The lifting drive of a small robot needs its last gear wheel. It sits on a 20 mm shaft and is driven by a steel pinion of 24 teeth, module 1.5, 20 degrees, at a centre distance of 63 mm.

Take the pinion's near end as zero along the shaft. Its teeth run from 0 to 14 mm. The next part on the shaft begins at 27.6 mm. The shaft has a keyseat for a 6 mm key, 18 mm long, from 3 to 21 mm. Nothing else holds the wheel along the shaft.

The wheel passes 31 N m at 15 rpm, in half turns back and forth, with the load always pressing the same flank. Backlash is set at assembly by shifting the pinion. Greased, indoors, 200 a year.

A centre distance of 63 mm with 24 teeth leaves 60 for this wheel, so its pitch diameter is 90 mm. The teeth carry 31 / 0.045 = 690 N. At 12 mm of face width the root stress is 690 / (12 × 1.5 × 0.42) = 91 N/mm², well within C45. The face runs from 1 to 13 mm, inside the pinion's width at both ends.

The same flank works on every lift, so the teeth are hardened after hobbing. The bore is ground last.

A key 18 mm long needs more than the 12 mm rim, so a 36 mm hub brings the length to 22 mm. It ends at 23 mm, short of the next part. An M5 set screw in the free part of the hub, a quarter turn from the keyway, holds the wheel along the shaft. Six 16 mm holes between hub and rim save weight.

The model, in build123d:

```python
"""Gear. z = 0 is the toothed face at 1 mm from the pinion's near end, and z runs along the shaft toward the next part."""

import math
from build123d import *

shaft_d = 20
module = 1.5
gear_teeth = 60
backlash = 0.1
gear_w = 12
gear_hub_d = 36
gear_hub_l = 22
gear_hole_d = 16
gear_hole_r = 30
KEYWAY = {5: 2.3, 6: 2.8}  # DIN 6885: depth in the hub
X, Y, Z = Vector(1, 0, 0), Vector(0, 1, 0), Vector(0, 0, 1)
BASE = (Align.CENTER, Align.CENTER, Align.MIN)
TOP = (Align.CENTER, Align.CENTER, Align.MAX)


def facing(point, z_dir, x_dir=None):
    """The plane at point whose z looks along z_dir."""
    return Plane(point, x_dir or (Y if abs(Vector(z_dir).X) > 0.9 else X), z_dir)


def ring(radius, count, start=0):
    return [tuple(Vector(radius, 0).rotate(Axis.Z, start + 360 * i / count))[:2] for i in range(count)]


def holes(plane, points, d, depth):
    """Holes that go into the piece from plane, against its z."""
    with Locations(plane), Locations(*points):
        Cylinder(d / 2, depth, align=TOP, mode=Mode.SUBTRACT)


def keyway(bore, w, l, z=0):
    """A hub's keyway toward +x."""
    with Locations((0, 0, z)):
        Box(bore / 2 + KEYWAY[w], w, l, align=(Align.MIN, Align.CENTER, Align.MIN), mode=Mode.SUBTRACT)


def involute_wheel(teeth, z=0):
    """Spur teeth of 20 degrees, one of them on +x."""
    pitch_r = module * teeth / 2
    base_r, tip_r, root_r = pitch_r * math.cos(math.radians(20)), pitch_r + module, pitch_r - 1.25 * module
    involute = lambda r: math.tan(math.acos(base_r / r)) - math.acos(base_r / r) if r > base_r else 0
    half = lambda r: (math.pi * module - 2 * backlash) / 4 / pitch_r + involute(pitch_r) - involute(r)
    polar = lambda r, a: Vector(r * math.cos(a), r * math.sin(a), z)
    flank = [root_r + (tip_r - root_r) * i / 6 for i in range(7)]
    step = 2 * math.pi / teeth
    edges = []
    for a in (step * i for i in range(teeth)):
        edges += [Edge.make_spline([polar(r, a - half(r)) for r in flank]),
                  Edge.make_three_point_arc(polar(tip_r, a - half(tip_r)), polar(tip_r, a), polar(tip_r, a + half(tip_r))),
                  Edge.make_spline([polar(r, a + half(r)) for r in flank[::-1]]),
                  Edge.make_three_point_arc(polar(root_r, a + half(root_r)), polar(root_r, a + step / 2), polar(root_r, a + step - half(root_r)))]
    return Face(Wire(edges))


def level(z):
    return Plane.XY.offset(z)


set_screw_z = (gear_w + gear_hub_l) / 2

with BuildPart() as gear:
    extrude(involute_wheel(gear_teeth), gear_w, dir=Z)
    Cylinder(gear_hub_d / 2, gear_hub_l, align=BASE)
    holes(level(gear_hub_l), [(0, 0)], shaft_d, gear_hub_l)
    holes(level(gear_w), ring(gear_hole_r, 6, 30), gear_hole_d, gear_w)
    keyway(shaft_d, 6, gear_hub_l)
    holes(facing((0, gear_hub_d / 2, set_screw_z), Y), [(0, 0)], 5, gear_hub_d / 2)

result = gear.part
```
